This part joins a model helicopter's plastic main gear to the one-way roller bearing that drives its mast. The bearing is a drawn cup, 10 mm outside and 12 mm long; take its lower end as datum. The gear's web is 2 mm thick with its underside at 7.1 mm. It has a 13.1 mm bore and four 2.2 mm holes at 9 mm radius, spaced 90° apart. Drive torque peaks at 1.1 N m, always in one direction, and the gear must run true at 2,600 rpm. Another gear's web lies 0.1 mm below the datum and a thrust flange stands at 12.1 mm, so the part has to fit between them. Yearly need: 800.

Everything here is round and has to be concentric, so the hub is turned from 6061 bar, with the bearing's bore reamed.

The bore is 9.97 mm, which gives the 10 mm cup a 0.03 mm press. The body is 13 mm outside, leaving about 1.5 mm of wall round the cup, and above the flange it also centres the gear's 13.1 mm bore. At 12 mm it is as long as the bearing, so the whole cup is backed and both ends keep 0.1 mm of clearance.

A 23 mm flange, 3 mm thick, meets the web at 7.1 mm. Four M2 threads go through it. At peak torque each screw carries 1.1 / (4 × 0.009) = 31 N sideways, which is little for M2. The flange leaves 1.5 mm of metal outside each thread.

The model, in FreeCAD:

```python
"""Gear hub."""

import FreeCAD as App
import Part
from FreeCAD import Vector
from math import cos, radians, sin

NZ = Vector(0, 0, -1)
LEAD = 0.3
TIGHT = 0.01
main_gear_z = 15.5
gear_screw_r = 9
clutch_z, clutch_length, clutch_d = 8.4, 12, 10
gear_hub_d = 13
gear_flange_d = 23


def polar(radius, angle):
    return radius * cos(radians(angle)), radius * sin(radians(angle))


def turn(section):
    """Revolves a half section (radius, z) about Z."""
    points = [Vector(r, 0, z) for r, z in section]
    face = Part.Face(Part.makePolygon(points + points[:1]))
    return face.revolve(Vector(0, 0, 0), Vector(0, 0, 1), 360)


gear_seat = main_gear_z - clutch_z
gear_screws = [polar(gear_screw_r, 45 + 90 * k) for k in range(4)]
cup_seat = clutch_d - 3 * TIGHT
gear_hub_section = [(cup_seat / 2, 0), (gear_hub_d / 2 - LEAD, 0), (gear_hub_d / 2, LEAD), (gear_hub_d / 2, gear_seat - 3), (gear_flange_d / 2, gear_seat - 3), (gear_flange_d / 2, gear_seat), (gear_hub_d / 2, gear_seat),
                    (gear_hub_d / 2, clutch_length - LEAD), (gear_hub_d / 2 - LEAD, clutch_length), (cup_seat / 2 + LEAD, clutch_length), (cup_seat / 2, clutch_length - LEAD)]
gear_hub_holes = [Part.makeCylinder(2 / 2, 3, Vector(*p, gear_seat), NZ) for p in gear_screws]

result = turn(gear_hub_section).cut(gear_hub_holes)
Part.show(result)
```
